Between the arms of a drone's hub, something has to hold the two decks exactly 40 mm apart. Each deck is a 2 mm plate with a 4.5 mm hole at that spot, 172 mm from the hub's centre, and an M4 × 10 screw comes through from outside, tightened to 1.2 N m. A speed controller ends at a radius of 164 mm and the plates end at 180 mm, so keep between those. It sits under the canopy, in moving outside air. We use 300 a year.

The job is a spacer with a thread in each end, so I turn it from 8 mm round 6061-T6 bar. Its length is the 40 mm gap itself. At a radius of 172 mm it leaves 4 mm to the controller and 4 mm to the plate's edge.

An M4 screw at 1.2 N m pulls with roughly 1,500 N. Between the 4.5 mm hole and the 0.3 mm outer chamfer, the end face has 27 mm², so it bears about 55 MPa, which 6061 takes easily.

The screw reaches 8 mm into the post after the plate. The threads are 12 mm deep, with the drill going to 15, so the screw can't bottom before it clamps. The middle 10 mm stays solid.

CAD program (CadQuery, mm):

```python
"""Post."""

import cadquery as cq

CLAMP_H = 40
POST_D = 8
POST_THREAD = 12

post = (
    cq.Workplane("XY")
    .circle(POST_D / 2)
    .extrude(CLAMP_H)
    .edges("%CIRCLE")
    .chamfer(0.3)
)
for end in (">Z", "<Z"):
    post = (
        post.faces(end)
        .workplane(origin=(0, 0, 0))
        .cboreHole(2 * 1.65, 4, POST_THREAD, depth=POST_THREAD + 3)  # M4
    )

result = post
```
